A screwdriver through a switch box's door turns a spindle, which swings an arm out of the door's catch. This bracket carries the spindle. Places are (right, up) from its axis in mm; depths count from the door's inner face.
- Door: flat, with 4 mm rivets at (-23, 1), (-23, 36) and (34, 36).
- Spindle: 7.9 mm shank. Its bearing fits between a head ending at depth 9.4 and washers starting at 12.8.
- Arm: depth 16 to 20. Its underside is level, 10 below the axis, from -13 to 0, then rises rightward at 18.6 degrees. Stop it when level and after 20 degrees of downward swing.
- Return spring: hooks on at (16, 70), depth 15; up to 20 N.
- Tugging the locked door pushes the arm rearward with 309 N, 34 right of the axis.
- From 32 to 37 right and above 25 up, stay within depth 6.
- 1,000 a year, indoors.

One piece of 3 mm S355, laser cut, bent and zinc plated, does three jobs: bearing, stop and spring anchor.

A strip 35 mm wide leaves the door above the axis and cranks out to depth 9.6, where its 8.2 mm hole carries the spindle. Its lower end turns rearward as a shelf, 10 mm below the axis. The arm's level heel rests on the shelf, and after 20 degrees the arm's sloping edge meets the shelf's right end. The upper end turns rearward too and has a 4 mm hole for the spring.

Where the strip joins its foot, the tug bends it with 309 x 29 / 52.5 = 171 N/mm² and, 29.5 mm off its middle, twists it with 309 x 29.5 / 105 = 87 N/mm². Together that is about 228 N/mm², which leaves S235 no margin.

The foot spreads to three rivets. A 3 mm slot parts its left leg from the strip, so a rivet can sit beside the axis and the strip still bends.

The model, in CadQuery:

```python
"""Override bracket.

X runs right and Z up from the spindle's axis. Y runs rearward from the door's outer face, so it is the brief's depth plus the door's 2 mm.
"""

import math

import cadquery as cq

T = 2
DOOR_RIVETS, OVERRIDE = [(169, 232), (169, 267), (226, 267)], (192, 231)
ARM_Y, ARM_TOP, ARM_EYE, BRACKET_T, RETURN_L = 18, 8, 16, 3, 70  # override arm and bracket, fitted return springs


def block(xs, ys, zs):
    size = [b - a for a, b in (xs, ys, zs)]
    return cq.Workplane("XY", origin=(xs[0], ys[0], zs[0])).box(*size, centered=False)


def holes(points, d):
    """Holes along Y, through the whole bracket."""
    return cq.Workplane("XZ").pushPoints(points).circle(d / 2).extrude(100, both=True)


m = BRACKET_T / 2
foot, y, top = T + m, ARM_Y - 3.4 - m, ARM_TOP + RETURN_L - 6.4 - m
k = m * math.tan(math.atan2(y - foot, 26 - 11) / 2)  # shift of the sloped bends' corners from the middle line

# the two sides of the bent sheet, as (y, z)
front = [(ARM_Y + 5, top + m), (foot - m, top + m), (foot - m, 26 - k), (y - m, 11 - k), (y - m, -10 - 2 * m), (30, -10 - 2 * m)]
back = [(ARM_Y + 5, top - m), (foot + m, top - m), (foot + m, 26 + k), (y + m, 11 + k), (y + m, -10), (30, -10)]
p = cq.Workplane("YZ", origin=(-13, 0, 0)).polyline(front + back[::-1]).close().extrude(22 + 13)

# bends, with the inside radius equal to the sheet's thickness
inside = [back[1], back[2], front[3], back[4]]
outside = [front[1], front[2], back[3], front[4]]
for corners, radius in ((inside, BRACKET_T), (outside, 2 * BRACKET_T)):
    for corner in corners:
        p = p.edges(cq.selectors.NearestToPointSelector(((22 - 13) / 2, *corner))).fillet(radius)

p = p.union(block((-32, 43), (T, T + BRACKET_T), (29, 46)))
p = p.union(block((-32, -16), (T, T + BRACKET_T), (-8, 29)))
p = p.cut(holes([(x - OVERRIDE[0], z - OVERRIDE[1]) for x, z in DOOR_RIVETS], 4.2))
p = p.cut(holes([(0, 0)], 8.2))
p = p.cut(cq.Workplane("XY", origin=(ARM_EYE, ARM_Y - 1, top)).circle(4 / 2).extrude(BRACKET_T, both=True))

result = p
```
